Visible front housing of a heated eyelash curler's sliding pod. Datum: pod underside, d forward, z up.

- Slides between posts 31.3 mm apart, before rails whose front faces lie at d 1.3.
- Bottom plate: front at d 19.5, step at z 1.65, rising behind d 10 at 10.35 mm radius.
- Circuit board: front face at d 10.6; 1.2 mm holes at x 7.4, z 5.2 and 24.4.
- Four 1.7 × 8 mm screws from behind at x ±11.1: z 7.4, through the board, heads seated at d 7.2; and z 23.3, heads at d 4.6.
- USB-C receptacle, 8.94 × 3.16 mm, upright in the −x side at d 12.2, z 15.7.
- Oval light ring, 7.2 × 9.9 mm, at z 13.
- Soft pad, front radius 25.6 mm about d −17, to be sealed. Its foot, top at z 31.9, reaches radius 26.6 on a carrier with its underside at z 29.2; both arch at 26.5 mm radius.
- Shares 18 N down from the carrier with the rear cover.
- Glossy pink; 200,000 yearly.

This piece carries the gloss, so it is ABS from a polished cavity that leaves forward. The core forms the inside and one slide the port.

Walls are 1.3 mm with 1° of draft. The back edge stops at d 1.38, which leaves 0.08 mm to the rails. The face is upright to z 16, then leans back to the pad.

At the top a 1.1 mm lip covers the pad's foot. Lip and mouth are each set 0.1 mm into the silicone, so the pad seals the joint. Two ribs at x ±7.4 hold up the carrier's front and take their share of the 18 N.

Two tapered pegs place the board. Four bosses, 3.5 mm in diameter with 1.35 mm pilot holes, take the screws. The lower pair ends at d 10.6 and clamps the board.

The ribs and the bosses' walls are about 1.2 mm thick where they meet the 1.3 mm face, and about half the wall is usual under gloss, so on a plain wall they would leave sink marks. The inside of the face therefore has a groove 0.4 mm deep and about 0.8 mm wide round each rib and boss. That leaves about 0.9 mm of wall there and brings the thickest spot at each rib's root from 1.6 mm down to 1.3 mm. For the bosses the groove is not enough: pilot holes that end square behind the slanting face would leave spots up to about 2 mm thick. The core pins for these holes have slanted ends that follow the face and leave about 0.9 mm there too, so they must be keyed against turning. The thickest spot at the bosses is then about 1.5 mm, still more than the wall, so the first mouldings must show whether a mark remains.

The port and the ring's opening have 0.2 mm more than their parts, on each side of the port and across the whole ring. The gate sits on a side that faces a post, so its stub must be cut flush.

The part in CadQuery (millimetres):

```python
"""Shell."""

import cadquery as cq
from math import cos, hypot, radians, sin, sqrt, tan

PLAN = cq.Plane((0, 0, 0), (-1, 0, 0), (0, 0, 1))  # across, d
SIDE = cq.Plane((0, 0, 0), (0, -1, 0), (-1, 0, 0))  # d, z
FAR = 80  # cutters run this far
DRAFT, RIB_DRAFT, PLAY, GAP = 1, 0.6, 0.2, 0.1
EYE_D = -17
JAW_R = 24
ARCH_R = 26.5
RAIL_D = (-0.7, 1.3)
RAIL_PLAY = 0.08
SCREW_L = 8
PILOT = 1.35
CLEAR = 2
TIP_ROOM = 0.7
POD_W = 31
WALL = 1.3
BASE_T = 1.3
SEAM = 0.35
SWEEP_D = 10
SWEEP_R = 12
POD = [(16, 19.5, 16, 30, 5), (17.6, 19.1, 19.6, 30, 5), (19.2, 17.9, 23.2, 27, 5), (20.8, 15.7, 26.8, 24, 4.5),
       (22.4, 13.1, 30.2, 22.5, 3.6), (24, 10, 33, 21.4, 2.6)]
FACE_D = POD[0][1]
PORT_Z, BUTTON_Z, RING = 15.7, 13, (7.2, 9.9)
RING_D = 17
PAD_Z = 35
PAD_W = 3.2
PAD_H = 4
LIP_Z, SILL_Z = 32.9, 27.5  # the lips run along the pad, the sills lie under its ends
FLANGE_R, FLANGE_T, PAD_FOOT, PINCH = 26.6, 1.8, 0.9, 0.1  # lips and sills pinch the pad, which seals the pod's top
COVER_R = 20.1
COVER_ANGLE = 46
TONGUE_X = 13.5
RIB, RIB_X, RIB_D, PEG, PEG_Z = 1, 7.4, 6.7, 1, (5.2, 24.4)
SCREW_X, SCREW_Z, TOP_SCREW_Z, TOP_BOSS_D = 11.1, 7.4, 23.3, 6
BOSS = 3.5
GROOVE, GROOVE_W = 0.4, 1  # depth, and width before draft, round ribs and bosses: against sink marks
WELL_FLOOR = 1.4
LUG_T = 1.2
BOARD_D = 9.8
BOARD_T = 0.8
BOARD_Z = (3.6, 26)
SOCKET = (8.94, 3.16, 6.8)
FLOOR_Z = BASE_T + SEAM
FLANGE_Z = PAD_Z - PAD_H
PARTS_D = BOARD_D + BOARD_T
PORT_D = PARTS_D + SOCKET[1] / 2
RIM_D = RAIL_D[1] + RAIL_PLAY
BAY_W, LIP_T = 2 * TONGUE_X - RIB, LIP_Z - FLANGE_Z - PAD_FOOT + PINCH
SCREWS, TOP_SCREWS = [[(-SCREW_X, z), (SCREW_X, z)] for z in (SCREW_Z, TOP_SCREW_Z)]
SCREW_ROWS = [(SCREWS, BOARD_D - LUG_T, PARTS_D), (TOP_SCREWS, TOP_BOSS_D, TOP_BOSS_D)]
PEGS = [(RIB_X, z) for z in PEG_Z]


def at(x, d, z):
    return x, -d, z


def front(d):
    """A workplane in front view (x, z), facing outward at depth d."""
    return cq.Workplane("XZ", origin=at(0, d, 0))


def cone(x, d, z, r0, r1, height):
    """A cone that runs outward from depth d."""
    return cq.Solid.makeCone(r0, r1, height, cq.Vector(*at(x, d, z)), cq.Vector(0, -1, 0))


def polar(r, angle):
    """(x, d) of a point round the eye's axis."""
    return r * sin(radians(angle)), EYE_D + r * cos(radians(angle))


def arch(top):
    """All that lies under an arch in front view."""
    z = top - ARCH_R
    return (
        front(0)
        .moveTo(-ARCH_R, z)
        .threePointArc((0, top), (ARCH_R, z))
        .lineTo(ARCH_R, z - FAR)
        .lineTo(-ARCH_R, z - FAR)
        .close()
        .extrude(FAR, both=True)
    )


def band(r0, r1, angle, top, height=None):
    """An arched bar round the eye's axis; without a height it runs far down."""
    bar = (
        cq.Workplane(PLAN)
        .workplane(offset=top + 1)
        .moveTo(*polar(r0, -angle))
        .threePointArc(polar(r0, 0), polar(r0, angle))
        .lineTo(*polar(r1, angle))
        .threePointArc(polar(r1, 0), polar(r1, -angle))
        .close()
        .extrude(-FAR)
        .intersect(arch(top))
    )
    if height:
        bar = bar.cut(arch(top - height))
    return bar


def middle(width):
    """All that lies within a width about the middle plane."""
    return cq.Workplane("XY").box(width, 4 * FAR, 4 * FAR)


def pod_plan(row, inset):
    """The points of one section of the pod, so far inside its skin, from foot to foot."""
    z0, d, z, face_r, corner_r = row
    face = cq.Vector(0, hypot(d, z - z0) - face_r)
    face_r, corner_r = face_r - inset, corner_r - inset
    foot = cq.Vector(POD_W / 2 - inset, 0)
    up = cq.Vector(-sin(radians(DRAFT)), cos(radians(DRAFT)))
    out = cq.Vector(cos(radians(DRAFT)), sin(radians(DRAFT)))
    # the corner's centre lies corner_r inside both the side and the face
    start = foot - out * corner_r - face
    along = start.dot(up)
    rise = sqrt(along**2 - start.dot(start) + (face_r - corner_r) ** 2) - along
    corner = face + start + up * rise
    toward = (corner - face).normalized()
    half = [foot, foot + up * rise, corner + (out + toward).normalized() * corner_r, corner + toward * corner_r]
    half = [(v.x, v.y) for v in half]
    return half + [(0, face.y + face_r)] + [(-x, y) for x, y in reversed(half)]


def trace(sketch, points):
    """Draw a section's sides, corners and face from its first point on."""
    return (
        sketch.lineTo(*points[1])
        .threePointArc(points[2], points[3])
        .threePointArc(points[4], points[5])
        .threePointArc(points[6], points[7])
        .lineTo(*points[8])
    )


def pod_plane(row):
    z0, d, z = row[:3]
    return cq.Plane((0, 0, z0), (-1, 0, 0), (0, z - z0, d))


def pod_wire(row, inset, wall=None):
    """The outline of one section in its place, solid or as a wall open to the back."""
    outer = pod_plan(row, inset)
    sketch = trace(cq.Workplane(pod_plane(row)).moveTo(*outer[0]), outer)
    if wall:
        inner = pod_plan(row, wall)[::-1]
        sketch = trace(sketch.lineTo(*inner[0]), inner)
    return sketch.close().val()


def pod_body(inset=0, wall=None):
    """The pod's form: upright to the shoulder, then leaning back to the pad."""
    wires = [pod_wire(row, inset, wall) for row in POD]
    upright = cq.Solid.extrudeLinear(wires[0], [], cq.Vector(0, 0, -POD[0][0]))
    return cq.Workplane(obj=cq.Solid.makeLoft(wires)).union(cq.Workplane(obj=upright))


def under_pod(lift):
    """All that lies under the pod's bottom line, raised by lift; the line sweeps up toward the posts."""
    r = SWEEP_R - lift
    d, z = SWEEP_D + r * sin(radians(RIB_DRAFT)), SWEEP_R - r * cos(radians(RIB_DRAFT))
    return (
        cq.Workplane(SIDE)
        .moveTo(-FAR, SWEEP_R)
        .lineTo(SWEEP_D - r, SWEEP_R)
        .threePointArc((SWEEP_D - r * sin(radians(45)), SWEEP_R - r * cos(radians(45))), (d, z))
        .lineTo(FAR, z + (FAR - d) * tan(radians(RIB_DRAFT)))
        .lineTo(FAR, SWEEP_R - FAR)
        .lineTo(-FAR, SWEEP_R - FAR)
        .close()
        .extrude(FAR, both=True)
    )


def pad_room():
    """The mouth over the sills, and the slot under the lip for the pad's foot and the carrier's flange."""
    mouth = (
        cq.Workplane("XY", origin=at(0, EYE_D, SILL_Z))
        .circle(JAW_R + PAD_W / 2 - PINCH)
        .extrude(FAR)
        .cut(arch(FLANGE_Z - FLANGE_T / 2))
    )
    slot = band(COVER_R, FLANGE_R + GAP, COVER_ANGLE, LIP_Z - LIP_T, FLANGE_T + PAD_FOOT - PINCH)
    return mouth.union(slot.intersect(middle(BAY_W)))


def port(inner):
    """The opening for the USB-C socket, from x = inner outward."""
    return (
        cq.Workplane(SIDE)
        .workplane(offset=inner)
        .center(PORT_D, PORT_Z)
        .slot2D(SOCKET[0] + 2 * PLAY, SOCKET[1] + 2 * PLAY, 90)
        .extrude(FAR)
    )


between_walls = middle(POD_W - 2 * RIB)
thinned = pod_body(WALL - GROOVE)  # grooves and pilot holes end at its skin
p = cq.Workplane("XY")
grooves = cq.Workplane("XY")
for places, _, d in SCREW_ROWS:  # bosses
    p = p.union(front(d).pushPoints(places).circle(BOSS / 2).extrude(FACE_D, taper=-DRAFT))
    grooves = grooves.union(front(d).pushPoints(places).circle(BOSS / 2 + GROOVE_W).extrude(FACE_D, taper=DRAFT))

ribs = [(RIB_D, BOARD_Z[1] + PLAY, LIP_Z), (PARTS_D, PEG_Z[1] - PEG, BOARD_Z[1] + RIB),
        (PARTS_D, PEG_Z[0] - PEG, PEG_Z[0] + PEG)]
spread = 2 * FACE_D * tan(radians(RIB_DRAFT))
for d, low, high in ribs:  # ribs for carrier and board, drawn at their wide outer end
    p = p.union(
        cq.Workplane("ZX", origin=at(0, d + FACE_D, 0))
        .pushPoints([((low + high) / 2, -RIB_X), ((low + high) / 2, RIB_X)])
        .rect(high - low + spread, RIB + GAP + spread)
        .extrude(FACE_D, taper=RIB_DRAFT)
    )
    grooves = grooves.union(
        front(d)
        .pushPoints([(-RIB_X, (low + high) / 2), (RIB_X, (low + high) / 2)])
        .rect(RIB + GAP + 2 * GROOVE_W, high - low + 2 * GROOVE_W)
        .extrude(FACE_D, taper=RIB_DRAFT)
    )

p = p.union(band(JAW_R, FLANGE_R + WALL, COVER_ANGLE, LIP_Z, LIP_T).intersect(between_walls))  # root of the lip
p = p.intersect(pod_body(WALL / 2))
grooves = grooves.intersect(thinned).intersect(arch(LIP_Z - LIP_T + GAP))  # they end at the lip
p = p.union(pod_body(wall=WALL).cut(grooves))

# the wall rises to the lip and the sills
rise = cq.Solid.extrudeLinear(pod_wire(POD[-1], 0, WALL), [], cq.Vector(0, 0, 2 * PAD_H))
p = p.union(cq.Workplane(obj=rise).intersect(arch(LIP_Z)))
p = p.union(band(JAW_R, FLANGE_R, COVER_ANGLE, LIP_Z, LIP_T).intersect(between_walls))  # lip

# the rim lies on the cover and runs before the rails
p = p.intersect(front(RIM_D).rect(4 * FAR, 4 * FAR).extrude(FAR))
p = p.cut(under_pod(FLOOR_Z)).cut(pad_room()).cut(port(TONGUE_X - 1))
p = p.cut(
    front(RING_D)
    .center(0, BUTTON_Z)
    .ellipse((RING[0] + PLAY) / 2, (RING[1] + PLAY) / 2)
    .extrude(FAR)
)

for x, z in PEGS:  # pegs that place the board
    height = BOARD_T + PLAY
    p = p.union(cq.Workplane(obj=cone(x, PARTS_D - height, z, PEG / 2 - GAP / 2, PEG / 2, height)))

for places, well_d, d in SCREW_ROWS:  # pilot holes with a lead-in; their ends follow the face
    deep = well_d - WELL_FLOOR + SCREW_L + TIP_ROOM - d
    lean = deep / 2 * tan(radians(RIB_DRAFT))
    for x, z in places:
        hole = cone(x, d, z, PILOT / 2 + lean, PILOT / 2 - 2 * lean, 1.5 * deep)  # overlong, then trimmed
        p = p.cut(cq.Workplane(obj=hole).intersect(thinned))
        p = p.cut(cq.Workplane(obj=cone(x, d, z, CLEAR / 2, 0, CLEAR / 2)))

result = p
```
